The last face of a rental robot, to which hirers bolt one tool after another.

- Tool side: ISO 9409-1-80-6-M8, with six M8 threads on an 80 mm circle, pilots of 100 h8 outside and 50 H7 inside, and an 8 mm pin hole on the same circle.
- Robot side: a reducer's output with a 50 mm pilot 3 mm high, four M10 threads on a 72 mm circle at 60, 120, 240 and 300° from the tool's pin hole, and an 8 mm pin 40 mm from the axis, opposite the tool's pin, that stands 12 mm out.
- The two faces are 20 mm apart.
- Load: 88 kg of tool and sack, and a peak twist of 600 N m.
- Tools are changed often, by strangers, in dusty halls.

Make 400 a year.

Threads that strangers use every few weeks decide the material: C45 steel, where aluminium would soon strip. I turn the disc, drill and ream it, and plate it against rust.

It is 100 mm across and 20 mm thick. Each face has a 50 mm recess, 4 mm deep for the reducer's pilot and 6 mm for the tool's, with a 10 mm web between them.

The four M10 screws go in from the tool side, so their heads must vanish: counterbores of 18 mm, 11 deep, leave 9 mm under the heads. At about 45 kN each, with friction of 0.12 on 36 mm radius, they hold 780 N m against the 600 N m peak. They sit between the tool's threads in angle, which leaves some 7 mm of metal between hole and counterbore.

The M8 threads run right through for full depth. The 8 mm pin holes don't. The robot's pin fills only 12 mm, and in a hole reamed through, the 8 mm left open on the tool side could take a tool's pin too. The six threads also match at half a turn, so a stranger could bolt a tool on the wrong way round. The four M10 screws match at half a turn as well, so with the tool's hole reamed through, the flange itself could go on the robot the wrong way round. Each hole is therefore reamed from its own side only, 13 mm deep, with just a 5 mm hole on through; behind the robot's pin it serves to drive the pin out.

The model, in OpenSCAD:

```openscad
// Tool flange.

$fn = 96;

FLANGE_DISTANCE = 175;
CLEAR = 11;  // M10
SINK = 18;
T_FACE = 118;
CARRIER_TOP = 37;
CARRIER_SCREWS = [60, 120, 240, 300];
CARRIER_SCREWS_R = 36;
CARRIER_PIN = [-40, 0];
FLANGE_D = 100;
FLANGE_T = FLANGE_DISTANCE - T_FACE - CARRIER_TOP;
BORE_D = 50;
TOOL_SCREWS = [30 : 60 : 330];
TOOL_SCREWS_R = 40;
TOOL_SCREW_D = 8;
TOOL_PIN = [40, 0];
PIN_D = 8;
PIN_DEPTH = 13;  // each pin hole is reamed from its own side only, so that neither tool nor flange fits half a turn wrong
eps = 0.5;

module ring(r, angles) {
    for (a = angles)
        rotate(a) translate([r, 0, 0]) children();
}

module drilled(d) {
    translate([0, 0, -eps]) cylinder(d = d, h = FLANGE_T + 2 * eps);
}

// A blind hole down from z = 0.
module reamed(d, depth) {
    r = d / 2 - 0.05;  // the pilot drill's run-out
    rotate_extrude()
        polygon([
            [0, -depth - 0.6 - 0.6 * r], [r, -depth - 0.6], [r, -depth],
            [d / 2, -depth], [d / 2, eps], [0, eps]
        ]);
}

// The turned disc, with a recess on each side of its web.
module blank() {
    r = FLANGE_D / 2;
    i = BORE_D / 2;
    rotate_extrude($fn = 192)
        polygon([
            [0, 4], [i, 4], [i, 0.5], [i + 0.5, 0],
            [r - 0.5, 0], [r, 0.5], [r, FLANGE_T - 1], [r - 1, FLANGE_T],
            [i + 0.5, FLANGE_T], [i, FLANGE_T - 0.5], [i, FLANGE_T - 6], [0, FLANGE_T - 6]
        ]);
}

difference() {
    blank();

    // counterbored screws into the carrier
    ring(CARRIER_SCREWS_R, CARRIER_SCREWS) {
        translate([0, 0, FLANGE_T - 11]) cylinder(d = SINK, h = 11 + eps);
        drilled(CLEAR);
    }

    // threads for the tool
    ring(TOOL_SCREWS_R, TOOL_SCREWS) drilled(TOOL_SCREW_D);

    // pins
    for (p = [TOOL_PIN, CARRIER_PIN])
        translate(p) drilled(5);
    translate([TOOL_PIN.x, TOOL_PIN.y, FLANGE_T]) reamed(PIN_D, PIN_DEPTH);
    translate(CARRIER_PIN) rotate([180, 0, 0]) reamed(PIN_D, PIN_DEPTH);
}
```
